An air cylinder's rod leaves through this closure, which also guides the rod and stops the piston. Depths are from the housing's front face.

- Housing: 19 mm mouth to 3.5 mm deep, then an 18 mm seat to a shoulder at 7.5 mm. A retaining ring's inner face lies at 2.6 mm.
- Beyond the shoulder the housing is 16.8 mm wide to 14.1 mm; air enters from its side at about 9 mm and must reach the piston.
- The piston's elastic ring, 14.6 mm outside and 8.8 mm inside, must land at 14.1 mm with up to 900 N.
- A 7.96 mm rod slides 20 mm through the centre, in a bush 8 × 11 × 6 mm and a wiping seal 8 × 12 × 3 mm.
- O-ring to the housing: 15 × 1.5 mm.
- 15 bar proof, greased, indoors.
- 10,000 a year.

Bush, rod seal and O-ring must share one axis, so the cap is turned from 6061-T6 bar with both seal grooves, rim and bush seat cut in one chucking, then anodised.

It is 11.5 mm long, from the retaining ring to the stop plane. The 17.95 mm body ends on the housing's shoulder. A 15.2 mm nose carries on from there: wide enough to back the whole 14.6 mm elastic ring, yet leaving 0.8 mm all round for air.

The bush seat opens at the inner end, so the bush is pressed in from there and lies flush with the nose. The rod seal's groove is closed on both sides; the seal is folded in and needs no extra retainer. Between it and the O-ring groove 1.8 mm of metal remains.

The O-ring groove is 15.6 mm at its root, which squeezes the 1.5 mm cord by 20%. An 18.9 mm rim loads the retaining ring close to the housing wall, where it bends least.

The model, in build123d:

```python
"""Front cap. z = 0 is its outer face, 2.6 mm deep in the housing; z runs inward, toward the piston."""

from math import radians, tan
from build123d import *

STROKE = 20
YOKE_GAP = 2
LEAD_IN = 0.3
EDGE = 0.2
SEAL_LEAD, SEAL_LEAD_ANGLE = 0.4, 30  # radial size of the chamfers that a seal passes
PILOT_PLAY = 0.05
CAP_MOUTH_D = 19
CAP_SEAT_D, CAP_SEAT_L = 18, 7.5
RING_GROOVE_W = 1.1
RING_GROOVE_AT = 1.5
ROD_RECESS_L = 2
ROD_L = 44
ROD_SUNK = 3.2
ROD_BUSH_D, ROD_BUSH_L = 11, 6
CUSHION_L = 2.7
ROD_START_Y = -YOKE_GAP - ROD_RECESS_L
PISTON_Y = ROD_START_Y + ROD_L - ROD_SUNK
FRONT_STOP_Y = PISTON_Y - CUSHION_L - STROKE
CAP_SUNK = RING_GROOVE_AT + RING_GROOVE_W
CAP_D, CAP_L = CAP_SEAT_D - PILOT_PLAY, CAP_SEAT_L - CAP_SUNK
CAP_RIM_D, CAP_RIM_L = CAP_MOUTH_D - 2 * PILOT_PLAY, 0.8  # bears on the retaining ring
NOSE_D, FRONT_CAP_L = 15.2, FRONT_STOP_Y - CAP_SUNK  # backs the whole cushion; air passes round it
O_GROOVE_D, O_GROOVE_AT, O_GROOVE_W = 15.6, 1.7, 2  # for O-ring 15 x 1.5
ROD_SEAL_D, ROD_SEAL_AT, ROD_SEAL_W = 12, 1.5, 3.1  # groove for a rod seal 8 x 12 x 3
WIPER_HOLE_D, ROD_HOLE_D = 9.6, 8.4


def half_section(*corners):
    """Sketch to revolve about z, through corners given as (diameter, z)."""
    with BuildSketch(Plane.XZ) as section:
        with BuildLine():
            Polyline(*[(d / 2, z) for d, z in corners], close=True)
        make_face()
    return section.sketch


def seal_lead_length(size):
    return size / tan(radians(SEAL_LEAD_ANGLE))


def seal_mouth(d, depth=0, size=SEAL_LEAD):
    """Corners of a mouth that a seal passes."""
    return (d + 2 * size, depth), (d, depth + seal_lead_length(size))


def cap_outside():
    """Corners of a cap from its outer face to the face that stands on the housing's shoulder."""
    groove_end = O_GROOVE_AT + O_GROOVE_W
    return [(CAP_RIM_D - 2 * EDGE, 0), (CAP_RIM_D, EDGE), (CAP_RIM_D, CAP_RIM_L), (CAP_D, CAP_RIM_L), (CAP_D, O_GROOVE_AT), (O_GROOVE_D, O_GROOVE_AT),
            (O_GROOVE_D, groove_end), (CAP_D, groove_end), (CAP_D, CAP_L - LEAD_IN), (CAP_D - 2 * LEAD_IN, CAP_L)]


seat_floor, seal_end = FRONT_CAP_L - ROD_BUSH_L, ROD_SEAL_AT + ROD_SEAL_W
section = half_section(*cap_outside(), (NOSE_D, CAP_L), (NOSE_D, FRONT_CAP_L - EDGE), (NOSE_D - 2 * EDGE, FRONT_CAP_L),
                       (ROD_BUSH_D + 2 * LEAD_IN, FRONT_CAP_L), (ROD_BUSH_D, FRONT_CAP_L - LEAD_IN),
                       (ROD_BUSH_D, seat_floor), (ROD_HOLE_D, seat_floor), (ROD_HOLE_D, seal_end), (ROD_SEAL_D, seal_end), (ROD_SEAL_D, ROD_SEAL_AT),
                       (WIPER_HOLE_D, ROD_SEAL_AT), *reversed(seal_mouth(WIPER_HOLE_D)))
with BuildPart() as cap:
    revolve(section, Axis.Z)

result = cap.part
```
